Please design the bumper that keeps walls away from the propellers of a 115 g indoor quadcopter.

Datum: craft centre on the ground, y aft, z up, in mm. The propellers are 50.8 across, centred at (±30.75,±30.75), with blades between z 7.4 and 11.5. The hull above offers M2 threads that face down at z 13.7, at (±27,0), (0,-36.5) and (0,30.5). In the middle its belly hangs down to z 3.4 and reaches out to x ±23.4 and y ±26. Its front keel ends at y -39.6. Its side arms end in a sloping seam, which in x and z runs (29.8,13.7), (34.3,12.1), (37.1,19.9); your part continues the arm outside it.

The whole must stay inside a 140 mm square. Expect wall bumps at 1 m/s, many times over, from -10 to 40 °C. Every gram shortens the flight. Yearly need: 12,000.

Repeated bumps call for something that bends and returns, so I choose unfilled PA6, injection moulded in one piece.

Each propeller gets an open octagonal ring. Its inner flats stand 33 mm from the motor axis, 7.6 mm outside the disc, which brings the whole to 137 mm square. The band is only 5 mm high, z 6.5 to 11.5, and leans outward with a wall of about 1.5 mm. A duct 20 mm deep would weigh well over twice as much.

Four stubs reach in to the hull's threads. They are 7.2 mm wide, because neighbouring discs leave just 10.7 mm between them, and they are cored from below to 1.2 mm walls. The side stubs follow the hull's seam and carry on its arm.

The weak point is a square hit on a flat, and it sets the ring's size. With the flats at 27 mm, only 1.6 mm outside the disc, the ring would give enough above roughly 0.3 m/s for the blade tips to brush it. Give grows with speed, so at the 1 m/s asked it would come to about 1.6 / 0.3 = 5.3 mm. A ring with its flats at 33 mm is 33 / 27 = 1.22 times as large and softer, and gives up to 1.22^1.5 = 1.35 times as much, 7.2 mm. The gap of 7.6 mm takes that with 0.4 mm to spare; above about 7.6 / 7.2 = 1.05 m/s the tips can brush again. The price is stubs 8.5 mm longer and a little over 1 g.

The ring's front reaches under the camera, whose chin comes down to z 12.5 when tilted level. So the top of the band and of the front stub's outer end lies at z 11.5, 1 mm below the chin.

The model, in build123d:

```python
"""Guard."""

import functools
import math
from build123d import *

ARM = 30.75  # motor axis from the middle, along x and along y
PLATE_Z, PLATE_T = 21, 2
DECK = PLATE_Z + PLATE_T
DRAFT = 1
WING_POST, FRONT_POST, REAR_POST = 27, -36.5, 30.5
POSTS = [(WING_POST, 0), (-WING_POST, 0), (0, FRONT_POST), (0, REAR_POST)]
M2_CLEAR = 2.2
GUARD_Z, RIB_Z, GUARD_TOP = 6.5, 10.2, 11.5  # the top passes 1 under the camera's chin
RING_IN, RING_CORNER = 33, 2.5  # inner flat from the motor axis, with room to give in a bump at 1 m/s; inner corner radius
RING_SECTION = [(0, GUARD_Z), (1.55, GUARD_Z), (1.75, 7.3), (3.9, 9.9), (4.75, RIB_Z), (4.45, GUARD_TOP), (3.25, GUARD_TOP), (0.1, 7.75)]  # outward, z
STUB_HALF, STUB_BEVEL, STUB_WALL, STUB_SEAT = 3.6, 0.9, 1.2, 10.5
STUB_NOSE, STUB_END, WEB_END = 52.9, 55, 57.5
KEEL_Z = 13.7  # where the hull sits on the guard
SIDE_LOBE, END_LOBE = 23.4, 26
SIDE_ARM = [(SIDE_LOBE + 0.2, 33), (30, 23.9), (36.4, 17.3), (44, 13.3), (STUB_END, GUARD_TOP)]
FRONT_ARM = [(END_LOBE + 0.2, 19.6), (40.3, 19.6), (44, 14.8), (47, GUARD_TOP), (STUB_END, GUARD_TOP)]  # level under the camera
REAR_ARM = [(END_LOBE + 0.2, KEEL_Z), (44.5, KEEL_Z), (STUB_END, GUARD_TOP)]
SEAM = [(29.6, KEEL_Z), (34.5, 11.9), (37.3, 19.9)]


def tan(degrees):
    return math.tan(math.radians(degrees))


def level(z):
    return Plane.XY.offset(z)


def both(half):
    """A whole outline from its half on +x."""
    return [*half, *((-x, y) for x, y in reversed(half) if x)]


def flanks(half):
    """A whole outline from its half on +y."""
    return [*((x, -y) for x, y in half), *reversed(half)]


def oblong(x0, x1, y0, y1):
    return [(x0, y0), (x1, y0), (x1, y1), (x0, y1)]


def outline(plane, points, inset=0):
    """A sketch through points on a plane, drawn in by inset."""
    area = sum(a[0] * b[1] - b[0] * a[1] for a, b in zip(points, [*points[1:], points[0]]))
    with BuildSketch(plane) as sketch:
        Polygon(*(points if area > 0 else points[::-1]), align=None)
        if inset:
            offset(amount=-inset, kind=Kind.INTERSECTION)
    return sketch.sketch


def drafted(points, z0, z1, angle=DRAFT, inset=0):
    """An outline at z0, extruded to z1; its walls lean in by angle."""
    way = 1 if z1 > z0 else -1
    with BuildPart() as block:
        extrude(outline(level(z0), points, inset), abs(z1 - z0), dir=(0, 0, way))
        draft([f for f in block.faces() if abs(f.normal_at().Z) < 0.5], Plane((0, 0, z0), z_dir=(0, 0, way)), angle)
    return block.part


def arm(rows, z0, half, lean, curved=False):
    """An arm along x through rows of (radius, top), with bevelled shoulders; lean is its sides' draft."""
    def section(r, top):
        wide = half - (top - STUB_BEVEL - z0) * tan(lean)
        return outline(Plane.YZ.offset(r), both([(half, z0), (wide, top - STUB_BEVEL), (wide - STUB_BEVEL, top)]))
    with BuildPart() as body:
        loft([section(*row) for row in rows], ruled=not curved)
    return body.part


def ring_corners():
    """The inner foot of the rear left ring, from the rear stub round to the side stub."""
    r = RING_IN / math.cos(math.pi / 8)
    corners = [(ARM + r * math.cos(math.radians(22.5 + 45 * k)), ARM + r * math.sin(math.radians(22.5 + 45 * k))) for k in (2, 1, 0, -1)]
    meet = RING_IN * math.sqrt(2)
    return [(-8, meet - 8), *corners, (meet - 8, -8)]


def guard_channel(start, ceiling):
    """The hollow under a stub; ceiling gives its rise beyond the screw's seat."""
    half = STUB_HALF - STUB_WALL
    with BuildPart() as channel:
        add(drafted(oblong(start + STUB_WALL, STUB_NOSE - STUB_WALL, -half, half), GUARD_Z, DECK))
        extrude(outline(Plane.XZ, [(start, 0), (start, STUB_SEAT), *ceiling, (STUB_NOSE, ceiling[-1][1]), (STUB_NOSE, 0)]), 5, both=True, mode=Mode.INTERSECT)
    return channel.part


def guard_stub(rows, seat, ceiling, curved=False):
    """One of the four stubs that reach in under the hull, along x."""
    start = rows[0][0]
    with BuildPart() as stub:
        add(arm(rows, GUARD_Z, STUB_HALF, DRAFT, curved))
        extrude(outline(Plane.XZ, [(STUB_NOSE, GUARD_Z), (STUB_END, RIB_Z), (WEB_END, RIB_Z), (WEB_END, GUARD_Z)]), 5, both=True, mode=Mode.SUBTRACT)
        extrude(outline(Plane.XZ, [(20, GUARD_Z), (start, GUARD_Z), (start + (40 - GUARD_Z) * tan(DRAFT), 40), (20, 40)]), 5, both=True, mode=Mode.SUBTRACT)
        if seat:
            extrude(outline(Plane.XZ, [(20, KEEL_Z), *seat, (seat[-1][0], 40), (20, 40)]), 5, both=True, mode=Mode.SUBTRACT)
        extrude(outline(level(RIB_Z), flanks([(STUB_END - 1.5, 1), (WEB_END, 5)])), GUARD_TOP - RIB_Z)  # web between two rings
    return stub.part, guard_channel(start, ceiling)


def guard_ring():
    """The rear left ring."""
    with BuildPart() as ring:
        with BuildLine() as path:
            FilletPolyline(*ring_corners(), radius=RING_CORNER)
        sweep(outline(Plane(ring_corners()[0], x_dir=(-1, 1, 0), z_dir=(1, 1, 0)), RING_SECTION), path.line)
        split(bisect_by=Plane.YZ)
        split(bisect_by=Plane.XZ, keep=Keep.BOTTOM)
    return ring.part


def guard_stubs():
    """Each stub and its channel, by its angle about z."""
    side = guard_stub(SIDE_ARM, SEAM, [(36.2, STUB_SEAT), (38, 14.6), (41, 12.7), (43.5, 11.8), (50, 10.5)], curved=True)
    front = guard_stub(FRONT_ARM, [(39.7, KEEL_Z), (39.95, 25)], [(41, STUB_SEAT), (41.2, 16.2), (43.5, 13.5), (46.4, GUARD_TOP - STUB_WALL)])
    rear = guard_stub(REAR_ARM, None, [(REAR_POST + 3.5, STUB_SEAT), (REAR_POST + 4, KEEL_Z - STUB_WALL), (44, KEEL_Z - STUB_WALL), (52, 10.9)])
    return {0: side, 180: side, -90: front, 90: rear}


@functools.cache
def make_guard():
    ring, stubs = guard_ring(), guard_stubs()
    with BuildPart() as guard:
        for turn, (stub, _) in stubs.items():
            add([Rot(0, 0, turn) * ring, Rot(0, 0, turn) * stub])
        add([Rot(0, 0, turn) * channel for turn, (_, channel) in stubs.items()], mode=Mode.SUBTRACT)
        with Locations(*POSTS):
            Hole(M2_CLEAR / 2)
    return guard.part


result = make_guard()
```
